A helium charging coupling sits in the front panel of a compressor. When a hose is screwed on, the coupling must not turn, because a soft copper pipe of 6 mm hangs behind it.

- Panel: steel sheet, 1.5 mm, with a 16.5 mm hole for the coupling.
- Coupling: its hexagon, 19 mm across flats and 9 mm thick, bears on the panel's back, with two corners pointing left and right. A nut on the panel's front clamps it.
- Behind the hexagon the coupling's thread must stay free for a pipe nut.
- Torque: 40 N m from the hose's spanner, in both directions.
- No visible fixings on the front.
- Indoor air.
- Yearly need: 300.

The pipe cannot help: soft copper of 6 mm starts to twist at about 1 N m. A plate with a hexagonal hole, fixed to the panel's back, passes the torque to the sheet instead.

The hole is 19.6 mm across flats. The coupling drops in easily and turns about 3° before its corners bear. At 40 N m each of the six corners presses with some 1.4 kN on 3 mm of mild steel, which may dent it a little. The plate covers a third of the hexagon's thickness, so the thread behind stays free.

The outline is 32 × 46 mm with 5 mm corners. Above and below the hole it leaves lands 13 mm wide for spot welds, which don't show on the front. Even a single weld on each land would carry only 1.2 kN. The plate is laser cut flat, welded on, and coated with the panel.

The model, in OpenSCAD:

```openscad
// Charge keeper. Welded behind the panel, it holds the coupling's hexagon against the hose's spanner

$fn = 96;
eps = 0.01;

PLATE = 3;

// size 4, 5/8-18 UNF
HEXAGON = 19;
KEEPER = [32, 46];

module hexagon(flats, z0, z1) {
    translate([0, 0, z0])
        linear_extrude(z1 - z0)
            circle(r = flats / 2 / cos(30), $fn = 6);
}

// A rectangle in the plane, with corners of radius r, from z0 to z1.
module pad(w, h, z0, z1, r) {
    translate([0, 0, z0])
        linear_extrude(z1 - z0)
            offset(r = r)
                square([w - 2 * r, h - 2 * r], center = true);
}

difference() {
    pad(KEEPER[0], KEEPER[1], 0, PLATE, r = 5);
    hexagon(HEXAGON + 0.6, -eps, PLATE + eps);
}
```
